One bare hand lifts and pours a full moka pot by this handle, with 60 N upward or sideways, 34 mm behind and 49 mm below a 2.5 mm spring pin that is the datum. The pin crosses a lug 13 mm wide on the pot's 110 °C wall; the lug's back runs from (7.7, 7.5) to (5.5, −14.5) and its underside on to (−14.5, −18.5), in mm behind and above the pin, and its socket, open behind and below, is 5.8 mm wide under a roof at 5.7 mm, opens 1.5° per side downward and ends in front in a 5.7 mm round about the pin, which runs on down parallel to the wall. Under the lug the wall is a ten-sided corner, 6.7 mm in front of the pin at pin height and leaning 7.8° inward going down; lid ears swing within 8.3 mm of the pin from 6.8 mm either side of centre, the lid opens 105° until its heel rests on the handle's top 9.8 mm behind the pin, with the roots of the ears beside it, the hob is 179 mm below, and 200,000 are made yearly.

Heat from wall and burner calls for phenolic, which does not soften. It is brittle, so there are no snaps or thin edges: the handle is a solid hook 14 mm thick, moulded on its side with 1° of draft from the middle plane.

A wedge tenon fills the socket with 0.06 mm of play and takes sideways load on its flanks. When the pot is lifted, a strut under the lug bears on the wall about 21 mm below the pin; its notch fits the corner. The notch is about 2.3 mm deeper at the middle plane than at the sides and would lock in two mould halves, so a slide forms it. In the other direction the head meets the lug's back. The pin hole is drilled with the handle pushed home, so neither contact starts with a gap.

The hook ends 86.5 mm below the pin, well above the hob, and its back is rounded for the palm. Shallow recesses in the head clear the lid's ears. Sideways load is the weak case: an estimated 44 MPa beside the hole, where phenolic breaks at about 50.

The model, in CadQuery:

```python
"""Handle."""

from math import cos, pi, radians, sin, tan
import cadquery as cq

SIDES = 10
EDGE_R = 1  # between the pot's facets
ROOT_R = 0.6  # round the tenon's flanks, as in the lug's socket
DRAFT = 1
RIM_R = 55.5
CHAMBER_LEAN = 7.8
CHAMBER_H = 94.5
PIN_X, PIN_Z = 62, -1.5
PIN_D = 2.5
LUG_TOP = 7.5
LUG_BACK, LUG_HEEL, LUG_ROOT = (7.7, LUG_TOP), (5.5, -14.5), (-14.5, -18.5)
LUG_W, LUG_ROOF, HANDLE_W = 13, 1.8, 14
SOCKET_W, SOCKET_DRAFT = 5.8, 1.5  # under the roof; socket and tenon widen downward alike
TENON_PLAY, TENON_CLEAR, TENON_LEAD = 0.06, 0.5, 1.3  # across its flanks, before its nose and top, and at its hole's mouths
BACK_ARC = (18, LUG_TOP), (32.5, -10.5), (43, -29)
GRIP_END = (28, -86.5), (46.5, -86.5)
GRIP_ARC = (22.3, -40.5), (26.2, -59.5)
THROAT, STRUT_END = (12.5, -21), (-14.5, -25.5)
RECESS = (11.3, LUG_TOP), (9.5, -11), (5.8, -12.5)
BACK_ROUND, RECESS_R, HANDLE_EDGE_R = 5, 3.5, 1


def slope(angle):
    return tan(radians(angle))


def near(point):
    return cq.selectors.NearestToPointSelector((point[0], point[1], 0))


HINGE = cq.Plane(origin=(-PIN_X, -PIN_Z, 0), xDir=(1, 0, 0), normal=(0, 1, 0))


def faceted(*levels, corner_r=EDGE_R):
    """A ten-sided body through levels of (height, radius over corners)."""
    sketches = []
    for z, r in levels:
        corners = [(r * cos(2 * pi * i / SIDES), r * sin(2 * pi * i / SIDES)) for i in range(SIDES)]
        level = cq.Sketch().polygon(corners + corners[:1]).vertices().fillet(corner_r).reset()
        sketches.append(level.moved(cq.Location((0, 0, z))))
    return cq.Workplane(HINGE).placeSketch(*sketches).loft(ruled=True)


def chamber_facets():
    return faceted(*[(z, RIM_R + z * slope(CHAMBER_LEAN)) for z in (-CHAMBER_H, 0)])


def tenon():
    """A wedge round the pin's axis."""
    r, roof = LUG_TOP - LUG_ROOF - TENON_CLEAR, LUG_TOP - LUG_ROOF
    front, back, bottom = -r / cos(radians(CHAMBER_LEAN)), LUG_BACK[0] + 1, LUG_ROOT[1]
    nose = (front + r * slope(CHAMBER_LEAN), r)
    side = (
        cq.Sketch()
        .polygon([(back, r), nose, (front + bottom * slope(CHAMBER_LEAN), bottom), (back, bottom), (back, r)])
        .vertices(near(nose))
        .fillet(r)
        .reset()
    )
    beyond_flank = (
        cq.Workplane(cq.Plane(
            origin=(0, roof, (SOCKET_W - TENON_PLAY) / 2),
            xDir=(1, 0, 0),
            normal=(0, slope(SOCKET_DRAFT), 1),
        ))
        .rect(100, 100)
        .extrude(LUG_W)
    )
    return (
        cq.Workplane()
        .placeSketch(side)
        .extrude(LUG_W / 2, taper=DRAFT)
        .cut(beyond_flank)
        .faces(">Z")
        .edges()
        .filter(lambda e: e.Center().x < back - 1 and e.Center().y > bottom + 1)
        .fillet(ROOT_R)
        .mirror("XY", union=True)
    )


def handle_body():
    """The handle without its pin hole and the notch in its strut; it parts on its middle plane."""
    back = cq.Edge.makeThreePointArc(*[cq.Vector(x, y, 0) for x, y in BACK_ARC])
    r, half = back.radius(), HANDLE_W / 2

    # the grip's straight back runs on up to the lug's top; the curved back is cut from this corner
    (end_x, end_y), (bend_x, bend_y) = GRIP_END[1], BACK_ARC[2]
    corner_x = end_x + (bend_x - end_x) * (LUG_TOP - end_y) / (bend_y - end_y)
    profile = (
        cq.Workplane()
        .moveTo(*GRIP_END[0])
        .threePointArc(GRIP_ARC[1], GRIP_ARC[0])
        .tangentArcPoint(THROAT, relative=False)
        .lineTo(*STRUT_END)
        .lineTo(*LUG_ROOT)
        .lineTo(*LUG_HEEL)
        .lineTo(*LUG_BACK)
        .lineTo(corner_x, LUG_TOP)
        .lineTo(*GRIP_END[1])
        .close()
        .val()
    )
    outline = (
        cq.Sketch()
        .face(profile)
        .vertices(near(THROAT) + near(GRIP_END[0]) + near(GRIP_END[1]))
        .fillet(2 * HANDLE_EDGE_R)
        .reset()
    )
    handle = (
        cq.Workplane()
        .placeSketch(outline)
        .extrude(half, taper=DRAFT)
        .faces(">Z")
        .edges()
        .filter(lambda e: e.Center().x > THROAT[0] or e.Center().y < THROAT[1])
        .fillet(HANDLE_EDGE_R)
    )

    # curved back, with its draft
    back_plane = cq.Workplane("XZ", origin=back.arcCenter().toTuple())
    behind = (
        back_plane
        .polyline([
            (r + slope(DRAFT), -1),
            (r + 20, -1),
            (r + 20, half + 1),
            (r - (half + 1) * slope(DRAFT), half + 1),
        ])
        .close()
        .revolve(360, (0, 0, 0), (0, 1, 0))
    )

    # rounded back
    start, end = (r + 0.1, half - BACK_ROUND + 1), (r - BACK_ROUND - 0.5, half + 0.1)
    rounding = (
        cq.Workplane("XZ", origin=back.arcCenter().toTuple())
        .moveTo(*start)
        .sagittaArc(end, -1)
        .lineTo(r + 0.1, half + 0.1)
        .close()
        .revolve(360, (0, 0, 0), (0, 1, 0))
    )

    # clears the lid's ear
    recess = (
        cq.Sketch()
        .polygon([
            (RECESS[0][0], LUG_TOP + 1),
            (0, LUG_TOP + 1),
            (0, RECESS[2][1]),
            RECESS[2],
            RECESS[1],
            (RECESS[0][0], LUG_TOP + 1),
        ])
        .vertices(near(RECESS[1]))
        .fillet(RECESS_R)
        .reset()
    )
    ear_room = (
        cq.Workplane("XY", origin=(0, 0, LUG_W / 2))
        .placeSketch(recess)
        .extrude(half, taper=-2 * DRAFT)
    )

    # keeps the pin off the hole's edges
    lead = cq.Workplane(obj=cq.Solid.makeCone(
        PIN_D / 3,
        PIN_D / 3 + TENON_LEAD + 1,
        TENON_LEAD + 1,
        pnt=cq.Vector(0, 0, SOCKET_W / 2 - TENON_LEAD),
    ))

    return (
        handle.cut(behind)
        .cut(rounding)
        .cut(ear_room)
        .mirror("XY", union=True)
        .union(tenon())
        .cut(lead)
        .cut(lead.mirror("XY"))
    )


# drilled through the lug's holes, with the handle pushed home
pin_hole = cq.Workplane("XY", origin=(0, 0, -HANDLE_W)).circle(PIN_D / 2).extrude(2 * HANDLE_W)

result = handle_body().cut(chamber_facets()).cut(pin_hole)
```
